Under a shelf trolley, this part is what a towing robot hitches to. From its middle, two upright pins rise from below at ±60 mm along the trolley. They are 20 mm thick, with noses that taper at 30° to the axis and end in a ball of 6 mm radius. The robot may park 5 mm off. Each pin then pulls or pushes with up to 150 N. Turning the trolley takes up to 40 N m, which adds 333 N sideways on each pin, one to the left and one to the right.

At ±60 mm across, two sprung plungers press upward with 62 N each and must find a flat face. The part hangs under two cross tubes, 30 mm wide, with M6 bolts at ±70 mm across and ±104 mm along. Nothing, bolt heads included, may reach more than 10 mm below the tubes, to leave the robot room on its way in. Each of the 50 trolleys a year has one; spilled water is normal.

Two round 21 mm holes would allow only 1 mm of error in pin spacing, so one pin gets a 21 mm hole and the other a slot, 21 mm wide and 25 mm long. The hole fixes the place and the slot fixes the angle.

Both have a 2 mm lead-in milled from below, which opens the hole to 25 mm. A nose that is 7 mm off still meets the lead-in's 45° face with the side of its ball and slides in. That settles the 4 mm thickness: 2 mm of lead-in and 2 mm of straight wall, where 150 N along and 333 N across, 365 N together, on a 20 mm pin give about 9 MPa, which is little for mild steel.

The plungers' 124 N, over 208 mm between the bolts, bends the plate by about 0.1 mm. It is 180 by 233 mm of mild steel, laser-cut, tumbled and zinc plated. With button-head bolts it reaches 7.3 mm below the tubes.

The part in OpenSCAD (millimetres):

```openscad
// Receiver plate.

$fn = 96;

CLEAR_6 = 6.6;  // ISO 273 clearance hole
SIDES = [-1, 1];  // left, right
PIN_Y = 60;
BEARER_Y = 104;
RECEIVER = [180, 233, 4];
RECEIVER_CORNER = 10;
RECEIVER_SCREW_X = 70;
RECEIVER_HOLE = 21;
RECEIVER_SLOT = 4;
RECEIVER_LEAD = 2;
eps = 0.01;

// The four corners of a rectangle.
module grid(size) {
    for (i = SIDES, k = SIDES)
        translate([i * size[0] / 2, k * size[1] / 2]) children();
}

// Stretches a round cutter into a slot along y.
module slot(length) {
    hull()
        for (k = SIDES)
            translate([0, k * length / 2, 0]) children();
}

module pin_bore() {
    translate([0, 0, -eps])
        cylinder(h = RECEIVER[2] + 2 * eps, d = RECEIVER_HOLE);
}

// Chamfer around the pin's entry, on the underside.
module pin_lead(lead = RECEIVER_LEAD) {
    translate([0, 0, -eps])
        cylinder(h = lead + eps, r1 = RECEIVER_HOLE / 2 + lead + eps, r2 = RECEIVER_HOLE / 2);
}

module plate() {
    difference() {
        linear_extrude(RECEIVER[2])
            difference() {
                offset(r = RECEIVER_CORNER)
                    square([RECEIVER[0] - 2 * RECEIVER_CORNER, RECEIVER[1] - 2 * RECEIVER_CORNER], center = true);
                grid([2 * RECEIVER_SCREW_X, 2 * BEARER_Y])
                    circle(d = CLEAR_6);
            }

        translate([0, PIN_Y, 0]) {
            pin_bore();
            if (RECEIVER_LEAD > 0) pin_lead();
        }

        translate([0, -PIN_Y, 0]) {
            slot(RECEIVER_SLOT) pin_bore();
            if (RECEIVER_LEAD > 0) slot(RECEIVER_SLOT) pin_lead();
        }
    }
}

plate();
```
